One steel bar carries both wheels of a skateboard truck. Measure from its middle.

An aluminium beam is poured round it and covers it out to 69.5 mm each side. The beam is then heat treated near 540 °C, and the bar must keep its strength and must not turn or slide in the metal.

Outside the beam, each end takes two 608 bearings (8 mm bore, 7 mm wide) with a 10 mm spacer, a 0.8 mm washer and a thin 5/16-24 UNF locknut, 6.3 mm high. With the board level, the ends must not stick out past a deck 205 mm wide.

In a hard landing one wheel may take the full 3,000 N, centred 12 mm outside the beam. Wet and gritty use. Quantity: 60,000 a year.

The landing gives 3,000 N × 12 mm = 36 Nm at the beam's end. On a 7.94 mm bar that is 36,000 / 49 = about 730 MPa, too much for plain steel. I use 42CrMo4 hardened to about 34 HRC, which yields near 900 MPa. Tempering at about 580 °C, above the beam's treatment, keeps that strength.

The bar is cut from 8.2 mm wire. From 62 mm outward it is ground to 7.938 mm, which slides into the 8 mm bearings. The step down is a 1 mm ramp that lies inside the beam, so it isn't at the point of highest bending.

The length is 204 mm, so each end stands out 32.5 mm. Bearings, spacer, washer and nut take 31.1. The tips have 0.7 mm chamfers to start the nuts.

Threads are rolled on the ends, and knurls in the hidden middle for the aluminium to grip. Nickel plating protects the bar.

The part in CadQuery (millimetres):

```python
"""Axle."""

import cadquery as cq

TIP_CHAMFER = 0.7
AXLE_D = 7.938
AXLE_L = 204
AXLE_WIRE, GROUND_X, GROUND_RAMP = 8.2, 62, 1  # the seats are ground down from the wire, from inside the casting outward

r, wire, end = AXLE_D / 2, AXLE_WIRE / 2, AXLE_L / 2
axle = (
    cq.Workplane("XZ")
    .polyline([
        (0, -end),
        (r, -end),
        (r, -GROUND_X),
        (wire, GROUND_RAMP - GROUND_X),
        (wire, GROUND_X - GROUND_RAMP),
        (r, GROUND_X),
        (r, end),
        (0, end),
    ])
    .close()
    .revolve(360, (0, 0), (0, 1))
    .faces("|Z")
    .edges()
    .chamfer(TIP_CHAMFER)
)

result = axle
```
